Two square tubes, 40 × 40 × 3 mm, hold the row table's side walls parallel, 1,650 mm apart between their inner faces. Design the end piece that joins a tube to a wall. The walls are 4 mm sheet and come off sideways for service, so the joint has to open from outside; nobody can reach in between them with a spanner.

The datum is the tube's axis at the wall's inner face. The tube can be cut to whatever length your piece leaves. The pusher drive works along the walls with 730 N. If it all acts on one side, each tube end sees 300 N m about the vertical axis. We need 160 a year, for a damp hall.

To open from outside, the joint needs threads on the tube's side. A block cut from 15 mm S235 plate and welded on the tube's end gives an M10 screw one and a half diameters of thread, without a nut.

The moment acts about the vertical, so the two screws lie side by side, 58 mm apart. One of them then pulls with 300 / 0.058 = 5.2 kN, which is modest for M10. One above the other they would have almost no lever. The spacing also sets the threads 29 mm from the axis, outside the 40 mm tube, so a screw can come through the back without meeting it.

The block is 84 mm wide and only as high as the tube, 40 mm, with 6 mm corners. It is laser-cut, then drilled and tapped, and painted together with the tube.

The part in FreeCAD (millimetres):

```python
"""Tie cap."""

import FreeCAD as App
import Part
from FreeCAD import Vector

SIDES = (-1, 1)

CAP_T = 15
CROSS_TIE = 40
CROSS_TIE_HOLES = 58


def make_tie_cap():
    length = CROSS_TIE_HOLES + 26
    part = Part.makeBox(length, CROSS_TIE, CAP_T, Vector(-length / 2, -CROSS_TIE / 2, -CAP_T))
    corners = [e for e in part.Edges if e.BoundBox.ZLength > CAP_T / 2]
    part = part.makeFillet(6, corners)
    holes = [Part.makeCylinder(10 / 2, CAP_T, Vector(s * CROSS_TIE_HOLES / 2, 0, -CAP_T)) for s in SIDES]
    return part.cut(holes)


result = make_tie_cap()
Part.show(result)
```
